Inside a patrol robot, one level surface carries neck and electronics. From its centre (x left, y back, mm) it rests on four M6-tapped posts at (±118, ±140). Above it stand the neck's feet, 6.6 holes at (±60, −32 and 14), and the turret's cleats, 5.5 holes at (±153, −185 and 135). M4 screws hold a computer at (±102, 70 and 166), a switch at (112, −80 and 44), two sensors at (−137 and −87, −62 and −26) and, hanging below, a lidar at (±51, −250). A control board needs M3 at (−100, 0 and 100, −171 and −105). A 60 mm fan, held by four 4.8 mm tapping screws in a 50 mm square, blows up through it at (−115, 25). Cables pass in 28 mm bushings at (0 and 64, −78), (±128, −110) and (±130, 80). Lamp nuts, 30 mm across, hang at (±152, −258). On a 20° bank the neck adds 16 N m. Nobody can reach nuts underneath. Yearly need: 100.

With no access from below, everything on top must screw into the plate itself. That sets the thickness: 6 mm of 6061 gives the neck's M6 screws a thread one diameter deep, and the smaller ones more. The neck's 16 N m over feet 46 mm apart pulls a pair of screws with only about 350 N.

A flat plate, laser-cut, then drilled and tapped, is enough; there is nothing to bend. The threads' holes are drilled because the M3 ones, with a core of 2.5 mm, are too small to laser cleanly through 6 mm. The main field is 330 mm wide, which leaves 9.5 mm of metal outside the cleats' holes. In front it narrows to a tongue 124 mm wide. The tongue carries the lidar and passes between the lamp nuts, whose inner edges are 137 mm from the middle.

The posts get 6.6 mm clearance holes. The fan gets a 56 mm opening and four 5.2 mm holes, and the six cable holes are 28 mm for their bushings.

The part in CadQuery (millimetres):

```python
"""Deck. Its origin is on the ground, midway between the four posts; the plate's top lies at z = 453."""

import cadquery as cq

SIDES = (-1, 1)
CLEAR = {3: 3.4, 4: 4.5, 5: 5.5, 6: 6.6}
PASSAGE_D = 28
SKIN = 2
POSTS = [(sx * 118, sy * 140) for sx in SIDES for sy in SIDES]
HULL_TOP = 455
DECK_T, DECK_TOP = 6, HULL_TOP - SKIN
FAN_CLEAR = 5.2
CLEAT_YS = (-185, 135)
CLEAT_X = 153
NECK_SCREWS = [(s * 60, y) for s in SIDES for y in (-32, 14)]


def grid(width, height):
    """The four corners of a centred rectangle."""
    return [(sx * width / 2, sy * height / 2) for sx in SIDES for sy in SIDES]


def both_halves(half):
    """A symmetric outline from its +x half."""
    return [*half, *[(-x, y) for x, y in reversed(half)]]


def holes(body, d, mouths, frame):
    """Plain holes through the piece being built."""
    return body.copyWorkplane(cq.Workplane(frame)).pushPoints(mouths).hole(d)


FAN_SCREWS = grid(50, 50)
CASES = {
    "Computer": (190, 116, 44),
    "Network switch": (110, 56, 26),
    "Inertial unit": (36, 30, 16),
    "Far lidar": (88, 69, 76),
}
CASE_FOOT = 14
TOP = cq.Plane((0, 0, DECK_TOP))
COMPUTER = cq.Plane((0, 118, DECK_TOP))
SWITCH = cq.Plane((112, -18, DECK_TOP), xDir=(0, 1, 0), normal=(0, 0, 1))
INERTIAL_UNITS = [cq.Plane((-112, y, DECK_TOP)) for y in (-62, -26)]
DECK_FAN = cq.Plane((-115, 25, DECK_TOP))  # lifts air from below the deck into the turret and over the computer
FAR_LIDAR = cq.Plane((0, -250, DECK_TOP - DECK_T), xDir=(1, 0, 0), normal=(0, 0, -1))
CONTROL_BOARD, CONTROL_BOARD_SIZE = cq.Plane((0, -138, DECK_TOP)), (210, 76)
DECK_PASSAGES = {"link": (0, -78), "lidar": (64, -78), "right": (-128, -110), "left": (128, -110), "computer": (-130, 80), "router": (130, 80)}


def case_screws(kind):
    """The holes in a cased unit's feet: two on a small one, else four."""
    length, width, _ = CASES[kind]
    return grid(length + CASE_FOOT, width - 20) if width > 90 else [(s * (length + CASE_FOOT) / 2, 0) for s in SIDES]


def board_screws(size):
    """Six holes: at the corners, and in the middle of the long sides."""
    x, y = size[0] / 2 - 5, size[1] / 2 - 5
    return grid(2 * x, 2 * y) + [(0, s * y) if x > y else (s * x, 0) for s in SIDES]


CLEAT_FEET = [(s * CLEAT_X, y) for s in SIDES for y in CLEAT_YS]

plan = both_halves([(62, -275), (62, -205), (165, -205), (165, 150), (135, 180)])
deck = cq.Workplane(TOP).polyline(plan).close().extrude(-DECK_T).edges("|Z").fillet(8)
for d, places in ((CLEAR[6], POSTS), (6, NECK_SCREWS), (5, CLEAT_FEET), (PASSAGE_D, list(DECK_PASSAGES.values()))):
    deck = holes(deck, d, places, TOP)
for kind, frames in (("Computer", [COMPUTER]), ("Network switch", [SWITCH]), ("Inertial unit", INERTIAL_UNITS), ("Far lidar", [FAR_LIDAR])):
    for frame in frames:
        deck = holes(deck, 4, case_screws(kind), frame)
deck = holes(deck, 3, board_screws(CONTROL_BOARD_SIZE), CONTROL_BOARD)
deck = holes(deck, 56, [(0, 0)], DECK_FAN)
deck = holes(deck, FAN_CLEAR, FAN_SCREWS, DECK_FAN)

result = deck
```
